Right half of a toy robot's hollow head, which houses its electronics.

Datum: the joint on the head's middle plane; positions are y (backwards from the turret's axis) / height above the floor.

- Deck below: height 190, and 199 behind y −5; it ends at y 49. Two arches on it, 6 mm wide and centred on the joint, stand over the left half's lower two posts and hold the head down.
- Left half's posts for 2.2 mm screws: at −16/194.6 and 43/203.6 they end 3.1 mm past the joint; at 36/252 and −2/259.5, on it.
- Visor: heights 220 to 248, held between the halves.
- Hit paddle: 3 mm pivot at −39.5/194.5, ending 6.9 mm from the joint.
- Hit switch: 6 × 6 × 5 mm, front at y −31.4, height 212.
- Lamp board: 12 mm wide, 1.2 thick, under three 5.1 mm lenses, 15.5 apart, rising 18 degrees rearwards through 26.5/271.
- Trim with 3 mm pegs: 53/267.4, 50/228.8, 24/209.6 and 43/209.6.
- Jaw strip without pegs: 29 × 5 mm, cemented to a flat whose middle is at −19.5/207.5.
- Main board: 40 mm wide, height 209 to 211.

100,000 a year.

Many small things have to be caught between two halves, so the shell does the holding and few screws are needed. It is ABS, moulded as an open half with walls of about 1.6 mm; the core leaves through the joint. The flat for the jaw's strip stands 3.1 mm out from the wall, so a solid jaw would make 4.7 mm of ABS there. That would sink, and take over eight times as long to cool as the wall. The jaw is therefore hollowed from inside, open towards the joint, until 1.6 mm is left. The block beside the hit switch would be over 4 mm thick if it were solid. The switch's pocket runs on outwards through it until 1.6 mm is left, with a 1 mm rib across it that ends 3.1 mm from the joint and holds the switch.

A sill under the visor and a ledge over it trap it at 220 and 248. Two ribs under the crown have slots for the lamp board. The hit switch sits in a pocket at the chin, and the paddle's pivot turns in a 3.2 mm bore.

This half takes the screw heads. Four wells, 4.7 mm across at the bottom, lead in from outside to a 1.6 mm seat. The lower two bosses stop 3.1 mm short of the joint, where the left half's posts end; the upper two meet theirs on it.

The foot is cut to the deck's step. The trim's holes are 3.06 mm, a close fit for cement.

CAD program (build123d, mm):

```python
"""Head right."""

import math
from functools import cache
from itertools import combinations
from build123d import *

WALL = 1.6
DRAFT = 1.0
PIN_RUN = 3.2
GLUE_GAP = 0.06
CLEAR = 2.5
HEAD_ROOM = 4.8
DECK_Z = 190
STEP_Z = 199
BACK_Y = 49
BOX_Y = -5
HELMET_ROWS = [(-28.5, 246.5, 251, 2.5), (-26, 245, 254.5, 7), (-21, 244.5, 258, 12.5), (-12, 245, 262.5, 18), (0, 246, 267, 22), (13, 246, 271.5, 24.5), (27, 244, 276.5, 25.5), (41, 241, 280, 25.5),
               (52, 241, 280, 24), (61, 244, 276, 19.5), (66, 249, 271, 12), (68, 257, 263, 2.5)]  # y, lowest, highest, half width
PLINTH = [(0, -42.4, 186), (10, -38, 186), (17, -28, 186), (17, -20, 186), (0, -20, 186), (0, -42, 196), (9.6, -37.6, 196), (16.4, -28, 196), (0, -39, 200), (8, -35, 199.5), (15, -27, 199.2), (15, -20, 199.2), (0, -19, 200)]
COLLAR = [(0, -36, 186), (15, -29.5, 186), (26.6, -5, 186), (26.6, 59, 186), (0, 60.5, 186), (26.6, -5, 199), (0, -31, 222), (9, -25, 221), (21, -7, 221), (25, 5, 220), (25, 56, 218), (0, 57, 221), (0, -29, 226)]
SKULL = [(0, 2, 214), (22, 4, 215), (23.5, 44, 215), (0, 47, 214), (24.5, 10, 232), (24, 56, 232), (0, 60, 232), (0, 6, 256), (20, 12, 254), (20, 58, 254), (0, 62, 256)]
BROW = [(0, -30.5, 247), (0, -28.5, 243), (0, -28, 252), (22.4, -4, 244.6), (23.6, -2, 249.5), (25.4, 20, 248), (25.2, 36, 260), (20, 0, 257), (0, 39, 265), (0, 22, 245)]
CREST = [(0, 12, 268), (0, 35, 275), (0, 22, 273.5), (17, 10, 262), (15, 21, 271.6), (15.6, 31, 273.6), (19.4, 35, 267), (0, 22, 262)]
EAR_PLATE = [(26, 17, 245), (27.5, 36, 257.5), (27, 45, 261), (29, 63, 251), (28.5, 50, 240), (27.5, 33, 229), (26, 16, 226), (0, 12, 249), (0, 35, 265), (0, 48, 268), (0, 64.4, 251), (0, 51, 236), (0, 33, 223), (0, 11, 221)]
CHEEK_FIN = [(22.5, -4, 234), (25.8, 19, 248), (24.6, 7, 220), (26.4, 20, 224), (18, -5, 234), (18, 19, 250), (18, 6, 218), (18, 22, 222)]
VISOR_LOW = 220
VISOR_HIGH = 248
VISOR_POCKET = [(0, -24.6, 219.5), (0, -27, 248.5), (19.7, -2.2, 219.9), (21.1, -3.1, 248.1), (21.1, 15.1, 219.9), (22.4, 15.1, 248.1), (0, 15.6, 219.5), (0, 15.6, 248.5)]
CHIN_RIB = [(0, -29, 203), (10, -27.8, 205), (13, -21.6, 224), (7, -27, 225), (0, -27.6, 225.6), (0, -22, 224.6), (12, -19, 223), (10, -23, 205)]
SHOULDER = [(20, -7, 221), (21, -7, 215.6), (24.2, -3, 220), (24.8, -3, 217), (26.6, 8, 214.6), (26.6, 16, 219), (20, 16, 221), (20, 8, 213)]
HELMET_GILLS = [((13, 268.4), (23, 271.6), 15.4), ((12, 265.6), (23, 269.2), 19.8)]  # both ends, and the x of the upright face that ends it above
BROW_SEAM, COLLAR_SEAM, SEAM_W, SEAM_DEPTH = [(-19, 254.2), (2, 260.4), (29, 267.2), (40, 266.2)], [(-11, 205.6), (-2, 200.2)], 0.8, 0.5
CHIN_LOUVRES, SIDE_WINDOW = (210.5, 214, 217.5), [(3.2, 200.8), (11, 200.8), (3.2, 205.8)]
EAR_CAPS = [((53, 267.4), 12.6, 24.8, 29), ((50, 228.8), 16, 24.6, 29)]  # centre, diameter, seat, face
VENT_Y, VENT_Z, VENT_SEAT, VENT_PEGS = (17, 52), 209.6, 27, (24, 43)
JAW_BAR = ((15.6, -30.5, 195), (24.2, -8.5, 220))
CROWN_AT, CROWN_SLOPE, CROWN_PITCH = (26.5, 271), 18, 15.5
HEAD_SCREWS, ARCH_W = [(-16, 194.6), (43, 203.6), (36, 252), (-2, 259.5)], 6  # the first two pass the deck's arches
PADDLE_AT = (-39.5, 194.5)
BUTTON_Z = 212
LIGHT_BOARD = (12, 44, 1.2)
TOP, FRONT, SIDE = Plane.XY, Plane.XZ, Plane.YZ


def polar(radius, angle, about=(0, 0)):
    return (about[0] + radius * math.cos(math.radians(angle)), about[1] + radius * math.sin(math.radians(angle)))


def rect(x0, y0, x1, y1, radius=0):
    return [(x0, y0, radius), (x1, y0, radius), (x1, y1, radius), (x0, y1, radius)]


def lean(height, draft=DRAFT):
    return abs(height) * math.tan(math.radians(draft))


def around(*circles):
    """The corners of a belt that runs counter-clockwise round circles (x, y, radius)."""
    lines = []
    for (x0, y0, r0), (x1, y1, r1) in zip(circles, circles[1:] + circles[:1]):
        lines.append(math.atan2(y1 - y0, x1 - x0) - math.acos((r0 - r1) / math.hypot(x1 - x0, y1 - y0)))
    corners = []
    for (x, y, r), a, b in zip(circles, lines[-1:] + lines, lines):
        turn = (b - a) % math.tau
        if turn > 1.5 * math.pi:
            return around(*(c for c in circles if c != (x, y, r)))
        parts = 1 + (turn > 2.5)
        corners += [(*polar(r / math.cos(turn / parts / 2), math.degrees(a + turn * (k + 0.5) / parts), (x, y)), r) for k in range(parts)]
    return corners


def trace(corners, z, inset):
    """For each corner (x, y[, radius]) of an outline drawn in by inset: where its arc starts, its middle, its end, its centre and its angle."""
    points = [Vector(c[0], c[1], z) for c in corners]
    hand = math.copysign(1, sum(a.cross(b).Z for a, b in zip(points, points[1:] + points[:1])))
    out = []
    for k, corner in enumerate(corners):
        u, v = (points[k] - points[k - 1]).normalized(), (points[(k + 1) % len(points)] - points[k]).normalized()
        turn = math.atan2(u.cross(v).Z, u.dot(v))
        way = math.copysign(1, turn)
        left = Vector(-u.Y - v.Y, u.X + v.X) / (1 + u.dot(v))
        tip = points[k] + left * (hand * inset)
        radius = max(corner[2] - inset * hand * way, 0) if len(corner) > 2 and corner[2] else 0
        run, centre = radius * math.tan(abs(turn) / 2), tip + left * (way * radius)
        out.append((tip - u * run, centre + (tip - centre).normalized() * radius if radius else None, tip + v * run, centre, math.degrees(turn)))
    return out


def outline(corners, z=0, inset=0):
    arcs, edges = trace(corners, z, inset), []
    for (start, middle, end, _, _), after in zip(arcs, arcs[1:] + arcs[:1]):
        edges += [Edge.make_three_point_arc(start, middle, end)] if middle else []
        edges += [Edge.make_line(end, after[0])] if (after[0] - end).length > 1e-5 else []
    return Wire(edges)


def pad(corners, z0, z1, on=TOP, inset=0, draft=DRAFT, edge=0):
    """The outline extruded from z0, where it is widest, to z1 with draft; edge rounds the far rim."""
    far = inset + lean(z1 - z0, draft)
    if not draft:
        solid = Solid.extrude(Face(outline(corners, z0, inset)), (0, 0, z1 - z0))
    else:
        low, high = trace(corners, z0, inset), trace(corners, z1, far)
        faces = [Face(outline(corners, z0, inset)), Face(outline(corners, z1, far))]
        for k, (a, b) in enumerate(zip(low, high)):
            if a[1]:
                faces.append(Face.revolve(Edge.make_line(a[0], b[0]), abs(a[4]), Axis(a[3], (0, 0, a[4]))))
            if (a[0] - low[k - 1][2]).length > 1e-5:
                faces.append(Face(Wire.make_polygon([low[k - 1][2], a[0], b[0], high[k - 1][2]])))
        solid = Solid(Shell(faces)).fix()
    if edge:
        solid = solid.fillet(edge, solid.faces().sort_by(Axis.Z)[-1 if z1 > z0 else 0].edges())
    return solid.transform_shape(on.reverse_transform)


def turned(profile, at=(0, 0), on=TOP):
    """A profile of corners (radius, z[, corner radius]) revolved about the normal through at."""
    section = Face(outline(profile)).transform_shape(FRONT.reverse_transform)
    return Solid.revolve(section, 360, Axis.Z).transform_shape(Plane(on.from_local_coords(at), on.x_dir, on.z_dir).reverse_transform)


def peg(at, d, z0, z1, on=TOP, draft=DRAFT, lead=0, edge=0):
    """A round boss or core pin, d across at z0, with draft towards z1 and a lead-in or a rounded edge there."""
    tip = d / 2 - lean(z1 - z0, draft)
    end = [(tip, z1 - math.copysign(abs(lead), z1 - z0)), (tip - lead, z1)] if lead else [(tip, z1, edge)]
    return turned([(0, z0), (d / 2, z0), *end, (0, z1)], at, on)


def bore(at, d, z0, z1, on=TOP, lead=0):
    """A straight hole or seat; lead flares its mouth at z1."""
    return peg(at, d, z0, z1, on, 0, -lead)


def block(x0, y0, z0, x1, y1, z1):
    return pad(rect(x0, y0, x1, y1), z0, z1, draft=0)


def seam(points, width):
    """The corners of a groove, so high, along a line that runs mostly level."""
    return [(u, v - width / 2) for u, v in points] + [(u, v + width / 2) for u, v in reversed(points)]


def facets(points, wall=0, across=None):
    """The faceted body spanned by points, and by their mirror images if across names an axis; with wall, the room inside it."""
    points = [Vector(p) for p in points]
    if across:
        points += [Vector(*(-v if n == across else v for n, v in zip("xyz", p))) for p in points if tuple(p)["xyz".index(across)]]
    with BuildPart() as body:
        ConvexPolyhedron(points)
    if not wall:
        return body.part.solid()
    planes, corners, faces = [(f.normal_at(), f.normal_at().dot(f.center()) - wall) for f in body.faces()], [], []
    for (a, p), (b, q), (c, r) in combinations(planes, 3):
        if abs(det := a.dot(b.cross(c))) > 1e-7:
            corner = (b.cross(c) * p + c.cross(a) * q + a.cross(b) * r) / det
            if all(n.dot(corner) < d + 1e-7 for n, d in planes) and all((corner - other).length > 1e-5 for other in corners):
                corners.append(corner)
    for normal, distance in planes:
        if len(rim := [c for c in corners if abs(normal.dot(c) - distance) < 1e-6]) > 2:
            on = Plane(sum(rim, Vector()) / len(rim), z_dir=normal)
            faces.append(Face(Wire.make_polygon(sorted(rim, key=lambda c: math.atan2(on.to_local_coords(c).Y, on.to_local_coords(c).X)))))
    return Solid(Shell(faces)).fix()


def cut(*solids):
    add(list(solids), mode=Mode.SUBTRACT)


def keep(solid):
    add(solid, mode=Mode.INTERSECT)


CROWN = Plane((0, *CROWN_AT), (1, 0, 0), (0, -math.sin(math.radians(CROWN_SLOPE)), math.cos(math.radians(CROWN_SLOPE))))
CROWN_LIGHTS = [(0, k * CROWN_PITCH) for k in (-1, 0, 1)]
JAW = Plane((Vector(JAW_BAR[0]) + Vector(JAW_BAR[1])) / 2, Vector(JAW_BAR[1]) - Vector(JAW_BAR[0]), (Vector(JAW_BAR[1]) - Vector(JAW_BAR[0])).cross(Vector(-0.45, -0.9, 0)))
BUTTON_Y = -31.4


@cache
def helmet(wall):
    """The left half of the helmet, or with wall the room in it."""
    rows, sections = HELMET_ROWS[1:-1] if wall else HELMET_ROWS, []
    for y, low, high, half in rows:
        inset = wall * (1.15 + 0.5 * (half < 15))
        half, rise, past = half - inset, (high - low) / 2 - inset, 1 if wall else 0
        points = []
        for k in range(13):
            out, up = math.sin(math.pi * k / 12) ** 0.8 if 0 < k < 12 else 0, math.cos(math.pi * k / 12)
            points.append(Vector((half + past) * out - past, y, (high + low) / 2 + rise * math.copysign(abs(up) ** 0.9, up) * (1 - 0.06 * out)))
        sections.append(Wire([Edge.make_spline(points, parameters=list(range(13))), Edge.make_line(points[-1], points[0])]))
    return Solid.make_loft(sections) & pad(rect(rows[0][0] + 0.05, 230, rows[-1][0] - 0.05, 290), -2, 30, SIDE) if wall else Solid.make_loft(sections)


def deck_room():
    """What the deck and its step take of the head's foot."""
    return pad([(-60, 180), (80, 180), (80, STEP_Z), (BOX_Y - 0.2, STEP_Z), (BOX_Y - 0.2, DECK_Z, 1), (-60, DECK_Z)], 0, 40, SIDE, -lean(VENT_SEAT, 0.55), 0.55)


def jaw_body(wall):
    """The jaw behind its strip, or with wall the room in it; both run on past the joint."""
    ends = [JAW.from_local_coords((u * (18 - 1.12 * wall - (2 - 0.5 * wall) * top), v * (5.6 - 1.1 * wall - (1.8 - 0.45 * wall) * top), -4 + (4 - wall) * top)) for u in (1, -1) for v in (1, -1) for top in (0, 1)]
    return facets(ends + [(-1, -20 + (p.Y + 20) * 1.05, 208 + (p.Z - 208) * 1.04) for p in ends[::2]])


def paddle_slot():
    y, z = PADDLE_AT
    return pad(rect(y - 8, DECK_Z - 5, y + 4.6, z + 8), 0, 5.15, SIDE)


@cache
def head_half():
    """What both halves of the head share, on the +x side."""
    lumps, (y, z), side = (PLINTH, COLLAR, SKULL, BROW, EAR_PLATE), PADDLE_AT, block(0, -60, 180, 40, 80, 300)
    housing, collar = rect(BUTTON_Y - 1.7, BUTTON_Z - 4.6, BUTTON_Y + 6.6, BUTTON_Z + 4.6), facets(COLLAR, WALL / 2, "x")
    with BuildPart() as half:
        add([facets(lump, across="x") for lump in (*lumps, CHIN_RIB)])
        add([facets(CHEEK_FIN), facets(SHOULDER)])
        add(jaw_body(0))
        add([pad(rect(VENT_Y[0] - 1, VENT_Z - 9.6, VENT_Y[1] + 1, VENT_Z + 7), 24, VENT_SEAT, SIDE), pad(housing, 0, 4.8, SIDE), peg(PADDLE_AT, 7, 4, 10, SIDE, lead=0.6)])
        add([peg(at, d - 0.6, seat, -1, SIDE, -DRAFT) for at, d, seat, _ in EAR_CAPS])
        add([facets(CREST), *[peg(at, 8, 1, 6 - 0.6 * abs(at[1]) / CROWN_PITCH, CROWN) for at in CROWN_LIGHTS]])
        keep(side)
        add(helmet(0))
        gills = [pad(around((*front, 0.7), (*rear, 0.7), (rear[0], rear[1] + 1.2, 0.7), (front[0], front[1] + 1.2, 0.7)), 30, x, SIDE) for front, rear, x in HELMET_GILLS]
        cut(*[groove - helmet(SEAM_DEPTH) for groove in (pad(seam(BROW_SEAM, SEAM_W), 30, 4, SIDE), *gills)])
        skin = [facets(lump, SEAM_DEPTH, "x") for lump in (COLLAR, CHIN_RIB)]
        cut(pad(seam(COLLAR_SEAM, SEAM_W), 28, 18, SIDE) - skin, *[pad(rect(-32, height - 0.6, -24, height + 0.6), 12, 6.4, SIDE) - skin for height in CHIN_LOUVRES], pad(SIDE_WINDOW, 28, 22, SIDE))
        cut(*[facets(lump, WALL, "x") for lump in lumps], *[peg(at, d - 4, seat - WALL, -1, SIDE, -DRAFT) for at, d, seat, _ in EAR_CAPS])
        cut(helmet(WALL), jaw_body(WALL))
        cut(facets(VISOR_POCKET, across="x"), pad([(-1, 246), (19, 246), (19, 254), (1, 252)], 0, 21.2, SIDE), pad([(6.4, 234), (14.5, 240), (13.5, 227.5)], 30, 20, SIDE))
        cut(*[bore(at, 3 + GLUE_GAP, 18, seat, SIDE) for at, _, seat, _ in EAR_CAPS], *[bore((vy, VENT_Z), 3 + GLUE_GAP, 22, VENT_SEAT, SIDE) for vy in VENT_PEGS], *[bore(at, 5.2, 0, 8, CROWN) for at in CROWN_LIGHTS])
        # A sill carries the visor, and a ledge holds it down
        add([pad(rect(-3.4, VISOR_LOW - 1.5, 7, VISOR_LOW + 0.05), 24, 16.4, SIDE), pad(rect(9, VISOR_HIGH + 0.05, 17, VISOR_HIGH + 1.5), 23.5, 20.4, SIDE)])
        # Ribs for the light board, a seat for the hit switch, the paddle's bearing and a floor behind the deck
        for v in (-0.5 * CROWN_PITCH, 0.5 * CROWN_PITCH):
            web = Plane(CROWN.from_local_coords((0, v, 0)), CROWN.y_dir, (1, 0, 0))
            add(pad(rect(-0.85, -5.8, 0.85, 8), 27, 0, web, draft=0.55) & helmet(WALL / 2))
            cut(pad(rect(-1, -2.35 - LIGHT_BOARD[2], 1, -2.15), 0, LIGHT_BOARD[0] / 2 + 0.1, web, draft=0.55), pad(rect(-1, -0.2, 1, 1.45), 0, 4.1, web, draft=0.55))
        add([pad(housing, 20, 0, SIDE) & collar, pad(rect(BACK_Y - 1, STEP_Z - 1, 64, STEP_Z + 2.2), 28, 0, SIDE) & collar])
        cut(pad(rect(BUTTON_Y - 0.1, BUTTON_Z - 3.15, BUTTON_Y + 5.1, BUTTON_Z + 3.15), 0, 3.1, SIDE), bore((0, BUTTON_Z), 4.2, -BUTTON_Y - 8, 40, FRONT))
        # The switch's pocket runs on to the shell's wall, and a rib across it holds the switch
        cut(pad(rect(BUTTON_Y, BUTTON_Z - 3, BUTTON_Y + 5, BUTTON_Z + 3), 3, 20, SIDE) & facets(COLLAR, WALL, "x"))
        add(pad(rect(BUTTON_Y, BUTTON_Z - 0.5, BUTTON_Y + 5.6, BUTTON_Z + 0.5), 9, 3.1, SIDE, draft=0.55) & collar)
        add(pad(rect(y - 4, DECK_Z - 2, y + 3.6, z + 6), 20, 4, SIDE) & facets(PLINTH, WALL / 2, "x"))
        cut(paddle_slot(), bore(PADDLE_AT, PIN_RUN, 5, 7.4, SIDE))
        cut(deck_room())
    return half.part


def head_boss(k, d, end):
    """A screw boss, d across at its free end, that runs into the shell's wall."""
    shell = helmet(WALL / 2) if k == 3 else facets(EAR_PLATE if k == 2 else COLLAR, WALL / 2, "x")
    return peg(HEAD_SCREWS[k], d, end, 30, SIDE, -0.55) & shell


with BuildPart() as head:
    add(head_half())
    for k, at in enumerate(HEAD_SCREWS):
        end = ARCH_W / 2 + 0.1 if k < 2 else 0
        add(head_boss(k, HEAD_ROOM + 2.4, end))
        cut(bore(at, CLEAR, end, end + 2, SIDE), peg(at, HEAD_ROOM - 0.1, end + WALL, 34, SIDE, -0.55))
    mirror(about=SIDE, mode=Mode.REPLACE)

result = head.part
```
